When a prosthetic hand opens, a gap would appear on the palm side between the middle finger's soft skin and the skin over the knuckles. Design a rigid piece that turns with the finger and fills it. Origin on the knuckle pin; x along it toward the thumb, y to the palm, z up the finger.

- From the position described, the finger opens 24° and closes 12°.
- Its aluminium root is a fork: 12 mm wide as far as y 9.5, then 10 mm wide to y 17, and up to z 8.5. A link 5 mm wide works between the prongs. The bone above is 5 mm thick.
- The finger's skin ends about 5.5 mm above the pin in the middle. Its edge slopes, from about 3 mm on the ring finger's side of the piece to 6.5 mm on the thumb's side.
- The knuckle skin leaves a barrel-shaped room about the pin: radius 21.7 mm, 17.8 mm wide, centred at x -1.
- Only the skin presses on it, and slides on it 225,000 times.
- 300 a year.

A surface that turns about the pin without moving the skin must be round about that pin. So the hood is a slice of a barrel, 21.4 mm in radius and 17.2 mm wide, with 0.3 mm of play in its room.

The slice starts just under the finger's skin and sweeps 27° down the palm side. At full opening, 24°, its lower edge is still 3° inside the knuckle skin, so no gap shows.

Inside it is hollow over the fork, with a 1 mm outer wall and a 0.95 mm roof. Slots that clear the prongs' sides by 0.1 to 0.15 mm slip over them and give the epoxy its faces, while the middle stays open for the link.

Such a shape, with hollows from several sides, has no draw direction worth a mould at this number. I sinter it in PA12 and tumble it, because a sintered surface left rough would wear the skin.

The model, in OpenSCAD:

```openscad
// Middle hood.

$fn = 180;

LEVER = [14, 0.6];  // from a knuckle to its link pin: y, z
LINK_W = 5;
LINK_PIN_D = 3;
KNUCKLE_BUSH_D = 4;
CORE_T = 5;
// the fork's width, throat, shoulder, and width at the link
width = 12;
throat = 4.6;
shoulder = 8.5;
narrow = 10;
BONE = [26, 28.5];  // y, z
WEB_LINE = [[-60, 94], [-52, 96], [-44, 100], [-31, 110], [-12, 118], [10, 119], [36, 117]];  // where the fingers leave the knuckle skin
RIM_SEAT = 2.4;
hood_x = -1;
half = 8.6;
radius = 21.4;
fullness = 3.4;
sweep = 27;
roof = 14.2;  // y of the hood's roof
HOOD_WALL = 1;
KNUCKLE = [-12, -5, 110];

// Distance along the chords to point i.
function along(p, i) = i == 0 ? 0 : along(p, i - 1) + norm(p[i] - p[i - 1]);

// Slope at point a of the cubic through points a, b, c and d.
function pull(p, t, a, j, k, l) =
    (p[j] - p[a]) / (t[j] - t[a]) * (t[a] - t[k]) * (t[a] - t[l]) / ((t[j] - t[k]) * (t[j] - t[l]));
function end_slope(p, t, a, b, c, d) =
    pull(p, t, a, b, c, d) + pull(p, t, a, c, b, d) + pull(p, t, a, d, b, c);

// Relaxes the slopes m until the curvature is continuous at every inner point.
function relax(p, t, m, rounds = 40) =
    let (n = len(p) - 1)
    rounds == 0 ? m : relax(p, t, [
        for (i = [0:n])
            i == 0 || i == n ? m[i] :
            let (a = t[i] - t[i - 1], b = t[i + 1] - t[i])
            (3 * (b / a * (p[i] - p[i - 1]) + a / b * (p[i + 1] - p[i])) - b * m[i - 1] - a * m[i + 1]) / (2 * (a + b))
    ], rounds - 1);

// A smooth curve through the points p, with count steps from each to the next.
function spline(p, count) =
    let (
        n = len(p) - 1,
        t = [for (i = [0:n]) along(p, i)],
        first = end_slope(p, t, 0, 1, 2, 3),
        last = end_slope(p, t, n, n - 1, n - 2, n - 3),
        m = relax(p, t, [for (i = [0:n]) i == 0 ? first : i == n ? last : [0, 0]])
    )
    concat([
        for (i = [0:n - 1], k = [0:count - 1])
            let (u = k / count, h = t[i + 1] - t[i])
            p[i] * (2 * pow(u, 3) - 3 * pow(u, 2) + 1)
            + p[i + 1] * (3 * pow(u, 2) - 2 * pow(u, 3))
            + m[i] * h * (pow(u, 3) - 2 * pow(u, 2) + u)
            + m[i + 1] * h * (pow(u, 3) - pow(u, 2))
    ], [p[n]]);

// The point of a superellipse that lies in that direction, as seen on its circle.
function oval(a, b, fullness, angle) =
    let (
        c = cos(angle),
        s = sin(angle),
        grow = pow(pow(abs(c), fullness) + pow(abs(s), fullness), -1 / fullness)
    )
    [a * c * grow, b * s * grow];

// The side of the fork around its link pin, as (y, z).
module core_side() {
    eye = KNUCKLE_BUSH_D / 2 + 2.1;
    nose = LINK_PIN_D * 1.2 - 0.5;
    offset(r = -1.6) offset(delta = 1.6)
        offset(r = nose - 0.2) offset(delta = -(nose - 0.2))
            polygon([
                [-eye, -eye - 0.2],
                [LEVER[0] + nose, LEVER[1] - nose],
                [LEVER[0] + nose, LEVER[1] + nose],
                [LEVER[0] - 3.4, throat + 1],
                [15.5, 0.58 * BONE[1]],
                [-eye, 0.58 * BONE[1]]
            ]);
}

// All that lies above the web line, right through the hand, seen from the knuckle.
module above(under) {
    translate(-KNUCKLE - [0, 0, RIM_SEAT + under])
        rotate([90, 0, 0])
            linear_extrude(height = 140, center = true)
                polygon(concat(spline(WEB_LINE, 24), [[36, 160], [-60, 160]]));
}

// Turned about the finger's knuckle pin.
module hood_body(grow = 0) {
    rim = spline([for (k = [0:12]) oval(half + grow, radius + grow, fullness, 15 * k)], 10);
    translate([hood_x, 0, 0])
        rotate([0, 90, 0])
            rotate_extrude()
                polygon([for (p = rim) [p[1], p[0]]]);
}

module room() {
    intersection() {
        translate([-narrow / 2 - 0.1, -5, -20])
            cube([narrow + 0.2, 35, 40]);
        hood_body(-HOOD_WALL);
    }
}

module neck() {
    translate([-CORE_T / 2 - 0.1, -5, -30])
        cube([CORE_T + 0.2, roof + 5, 60]);
}

module hub() {
    translate([-width / 2 - 0.1, -5, -20])
        cube([width + 0.2, 9.6 + 5, shoulder + 0.1 + 20]);
}

module ear() {
    translate([LINK_W / 2, 0.1, 0.1])
        rotate([90, 0, 90])
            linear_extrude(height = narrow / 2 + 0.1 - LINK_W / 2)
                core_side();
}

difference() {
    intersection() {
        hood_body();
        rotate([-sweep, 0, 0]) above(0.05);
    }
    above(0.05);
    difference() {
        room();
        above(HOOD_WALL);
    }
    translate([-15, -30, -30])
        cube([30, 35.5, 60]);
    neck();
    hub();
    for (side = [0, 1])
        mirror([side, 0, 0]) ear();
}
```
